On the elbow of a welding robot a servo motor stands out of its housing and needs a closed cover. Positions are (x, z) from the motor's axis; h is the height above the housing's face.
- Motor: 100 mm square, up to h 58.
- Its plugs: x ±17.5, out to z 66.5, between h 16 and 38.
- Housing face: x ±69, z −81 to 74, corners cut off; a 114 mm square opening, with a lead notch up to z 66.
- M5 threads at (±32, −69) and (±32, 64). Washers there, 10 mm across, keep a 1 mm gap for a foam seal.
- The screws must be reachable from straight above.
- Knocks, spatter, IP67; 1,500 a year.

A deep, thin-walled cup at 1,500 a year suits die casting. Milling it from solid would cut away most of the block, and a plastic cup would not last under spatter. A380 fills 4 mm walls well.

The cup is 72 mm deep, which leaves 11 mm above the motor. Its walls have 2° of draft, and still clear the plugs by about 1 mm at the tightest place.

Four screws at the outside of a flange would have widened the cover past the housing's face. I set each in a niche that is open to the flank and to the top, so a straight key reaches it. The wall follows the niche at the same 4 mm, with no thick corners to shrink. The lugs under the heads are 6 mm. The upper niches stand far enough apart for the plugs to pass between them. Only the joint face, the screw seats and the screw holes are machined, and the outside is painted.

CAD program (CadQuery, mm):

```python
"""Motor cover. x and z are measured from the motor's axis; y is h + 112, so the housing's face lies at y = 112."""

import math
import cadquery as cq

GASKET = 1
WELL_FACE = 112
MOTOR_COVER_DEPTH = 72
COVER_WALL = 4
COVER_LUG = 6
DRAFT = 2
MOTOR_COVER_SCREWS = [(x, z) for x in (-32, 32) for z in (-69, 64)]

face = WELL_FACE + GASKET
rim = face - 1.5
top = face + MOTOR_COVER_DEPTH + 1
seat = face + COVER_LUG


def symmetric(corners, radius):
    """One half of an outline of (x, z), completed across x = 0, with rounded corners."""
    points = [(z, -x) for x, z in corners] + [(z, x) for x, z in reversed(corners)]
    return cq.Sketch().polygon([*points, points[0]]).vertices().fillet(radius)


def niches(half, depth):
    """Rounded pockets about the screws that run on by 22, through the wall beside them."""
    centres = [(x, z + math.copysign(11, z)) for x, z in MOTOR_COVER_SCREWS]
    outlines = cq.Sketch().push(centres).rect(2 * half, 22 + 2 * half).reset().vertices().fillet(half - 0.5)
    return cq.Workplane("XZ", origin=(0, top, 0)).placeSketch(outlines).extrude(depth, taper=DRAFT)


WELL_OUTLINE = symmetric([(44, -80), (68, -58), (68, 54), (48, 73)], 12)
ROOM_OUTLINE = symmetric([(42.5, -76), (64, -56), (64, 52), (46.5, 69)], 8)

# A die-cast cover of even wall. Each screw sits in a niche of its flank.
room = (
    cq.Workplane("ZX", origin=(0, rim, 0))
    .placeSketch(ROOM_OUTLINE)
    .extrude(MOTOR_COVER_DEPTH + 1.5 - COVER_WALL, taper=DRAFT)
    .faces(">Y")
    .edges()
    .fillet(4)
    .cut(niches(8 + COVER_WALL, MOTOR_COVER_DEPTH + 3))
)
cover = (
    cq.Workplane("ZX", origin=(0, rim, 0))
    .placeSketch(WELL_OUTLINE)
    .extrude(MOTOR_COVER_DEPTH + 1.5, taper=DRAFT)
    .faces(">Y")
    .edges()
    .fillet(7)
    .cut(room)
    .cut(niches(8, MOTOR_COVER_DEPTH - COVER_LUG - 0.5))
)

# Joint face
cover = cover.cut(cq.Workplane("XZ", origin=(0, face, 0)).rect(170, 170).extrude(2))

# Motor cover screws: M5 clearance holes with counterbored seats
cover = (
    cover.copyWorkplane(cq.Workplane("ZX", origin=(0, seat + 2, 0)))
    .pushPoints([(z, x) for x, z in MOTOR_COVER_SCREWS])
    .cboreHole(5.5, 10, 2)
)

result = cover
```
